- Sits inside a square hollow post and takes the screws that clamp the post at its height; 600 a year.
- Datum: middle of the face that lies on the post's inner wall, with x along the post.
- Clamp screws: two M8 at x = ±25 mm, each pulling with 8.75 kN.
- One M4 screw at x = 0 holds the piece in place before the clamps are fitted.
- A safety lanyard's 8 mm pin crosses the post at x = 12.5 mm and rests in two opposite pieces. Catching a falling pod puts 1.8 kN on the pin.
- Room: the flat inner wall is 34 mm wide. Opposite walls are 52 mm apart, and 32 mm must stay free between opposite pieces for cables.
- It must not matter which end is up.
- Dry indoor air.

This is a threaded strip, so it starts as 20 x 8 mm flat bar sawn to 76 mm. Only holes are added, drilled and tapped in a jig.

Eight millimetres gives the M8 threads more engagement than a standard 6.8 mm nut. Two opposite bars leave 52 − 16 = 36 mm for the cables. The 20 mm width lies well inside the 34 mm flat.

The pin needs one 8.5 mm hole at 12.5 mm. A second at −12.5 mm lets the bar go in either way up. Each hole keeps 4.2 mm of metal to the nominal M8 hole. Half of the catching load bears on 8 x 8 mm, which is 14 MPa.

Mild steel keeps its threads when the clamps are retightened. The bars are tumbled, so no sharp edge meets a cable, and zinc plated.

CAD program (CadQuery, mm):

```python
"""Nut bar."""

import cadquery as cq


def pairs(*spots):
    return [(side * x, y) for x, y in spots for side in SIDES]


SIDES = (1, -1)
CLAMP_PITCH = 50
NUT_BAR = (8, 20, 76)
TETHER_HOLE = 8.5
TETHER_AT = 12.5

thick, wide, long = NUT_BAR
result = (
    cq.Workplane("XY")
    .box(long, wide, thick, centered=(True, True, False))
    .translate((0, 0, -thick))
    .cut(cq.Workplane("XY").circle(4 / 2).extrude(-thick))
    .cut(
        cq.Workplane("XY")
        .pushPoints(pairs((CLAMP_PITCH / 2, 0)))
        .circle(8 / 2)
        .extrude(-thick)
    )
    .cut(
        cq.Workplane("XY")
        .pushPoints(pairs((TETHER_AT, 0)))
        .circle(TETHER_HOLE / 2)
        .extrude(-thick)
    )
)
```
